In a small battery gearbox, this compound gear takes its drive from a 12-tooth acetal pinion (module 0.6, shifted by +0.3) at a centre distance of 13.38 mm, slows it by 12:32, and passes it to a 24-tooth acetal gear (module 0.7, unshifted) at 12.81 mm. It turns at about 180 r/min on a fixed 2 mm steel pin between two thrust faces 8.2 mm apart. From the rear one, the driving pinion reaches to 3.55 mm and the driven gear spans 3.6 to 7.7 mm. The peak tooth load toward the driven gear is about 42 N, for a moment, when someone pulls hard on the output. Pressure angle is 20 degrees, the air may reach 50 °C, and 50,000 are made a year.

Both mating gears are acetal, so I mould this one in PA6: unlike plastics wear better on each other.

The centre distances settle the teeth. The wheel has 32 teeth of module 0.6 and is 3.1 mm wide. The pinion on its face has 12 teeth of module 0.7, shifted by 0.3, which thickens their roots. It is 4.8 mm long, to cover the driven gear's full width. At 42 N its teeth see about 42 / (4.1 × 0.7 × 0.30) = 49 MPa for a moment. Damp PA6 at 50 °C yields at about 35 to 40 MPa in a slow pull, so this sum doesn't clear them. A shock test on damp gears at 50 °C must, and if teeth bend or crack there, the gear needs a stronger plastic, such as PEEK. The 0.30 also counts on rounded roots; sharp ones would raise the stress by well over 10%. So the pinion's roots have a radius of 0.2 mm. It ends 3.71 mm from the axis, and the driven gear's tips come no nearer than 12.81 − 9.1 = 3.71 mm, so they clear it.

The whole gear is 7.9 mm long, which leaves 0.3 mm of end play. The bore is 2.15 mm.

A recess 1.5 mm deep thins the wheel to a 1.6 mm web, so it cools evenly and stays round. The gate lies on that web, where its stub can't touch the thrust face. All the teeth form in one mould half, so wheel and pinion stay concentric.

The model, in FreeCAD:

```python
"""Third gear. z runs forward from its rear end, the wheel's face.
THIRD_Y gives its rear and front ends in the gearbox, where y runs rearward and the rear thrust face is at 2.65."""

import math
import FreeCAD as App
import Part
from FreeCAD import Vector

SHIFT, BACKLASH = 0.3, 0.12  # in modules; the pinions are shifted
PINION_TEETH = 12
THIRD_TEETH = 32
MIDDLE = 0.6
COARSE = 0.7
THIRD_Y = (2.5, -5.4)
THIRD_WIDTH = 3.1
GEAR_BORE = 2.15
GEAR_HUB = 2.6
GEAR_WEB = 1.6
ROOT_RADIUS = 0.2  # at the roots of the pinion's teeth; ends where the driven gear's tips reach


def turn(points):
    """A profile of (radius, z) revolved about z."""
    corners = [Vector(r, 0, z) for r, z in points]
    profile = Part.Face(Part.makePolygon(corners + corners[:1]))
    return profile.revolve(Vector(0, 0, 0), Vector(0, 0, 1), 360)


def spur(module, teeth, shift=0.0, phase=0.0):
    """An involute gear's outline, 20 degrees, with a tooth at the angle phase."""
    pitch = module * teeth / 2
    base, tip, root = pitch * math.cos(math.radians(20)), pitch + module * (1 + shift), pitch - module * (1.25 - shift)
    start, edges = max(base, root), []

    def involute(r):
        return math.sqrt(max((r / base) ** 2 - 1, 0)) - math.acos(min(base / r, 1))

    def half(r):
        return (math.pi / 2 + 2 * shift * math.tan(math.radians(20)) - BACKLASH) / teeth + involute(pitch) - involute(r)

    def at(r, side, k):
        angle = math.radians(phase + 360 * k / teeth) + side * half(r)
        return Vector(r * math.cos(angle), r * math.sin(angle), 0)

    for k in range(teeth):
        if start > root:
            edges.append(Part.makeLine(at(root, -1, k), at(start, -1, k)))
        edges.append(Part.Arc(at(start, -1, k), at((start + tip) / 2, -1, k), at(tip, -1, k)).toShape())
        edges.append(Part.makeLine(at(tip, -1, k), at(tip, 1, k)))
        edges.append(Part.Arc(at(tip, 1, k), at((start + tip) / 2, 1, k), at(start, 1, k)).toShape())
        if start > root:
            edges.append(Part.makeLine(at(start, 1, k), at(root, 1, k)))
        edges.append(Part.makeLine(at(root, 1, k), at(root, -1, (k + 1) % teeth)))
    return Part.Face(Part.Wire(edges))


def gap_down(teeth):
    return -90 + 180 / teeth


def gear_bore(length):
    return turn([(0, 0), (GEAR_BORE / 2 + 0.3, 0), (GEAR_BORE / 2, 0.3), (GEAR_BORE / 2, length), (0, length)])


def web_recess(inner, outer, depth):
    """A ring-shaped pocket from z = 0, narrowing by 2 degrees on both walls."""
    taper = depth * math.tan(math.radians(2))
    return Part.makeCone(outer, outer - taper, depth).cut(Part.makeCone(inner, inner + taper, depth))


faces = THIRD_Y
module = MIDDLE
teeth = THIRD_TEETH
width = THIRD_WIDTH
pinion_module = COARSE

length = faces[0] - faces[1]
pinion = spur(pinion_module, PINION_TEETH, SHIFT, 90).extrude(Vector(0, 0, length - width))
root = pinion_module * (PINION_TEETH / 2 + SHIFT - 1.25)
root_edges = [e for e in pinion.Edges
              if all(math.hypot(v.X, v.Y) < root + 0.01 for v in e.Vertexes)
              and abs(e.Vertexes[0].Z - e.Vertexes[-1].Z) > (length - width) / 2]
pinion = pinion.makeFillet(ROOT_RADIUS, root_edges)
pinion.translate(Vector(0, 0, width))

gear = spur(module, teeth, 0, gap_down(teeth)).extrude(Vector(0, 0, width))
gear = gear.cut(web_recess(GEAR_HUB, module * (teeth / 2 - 1.25) - 1.6, width - GEAR_WEB))
gear = gear.fuse(pinion).removeSplitter()
gear = gear.cut(gear_bore(length))

result = gear
Part.show(result)
```
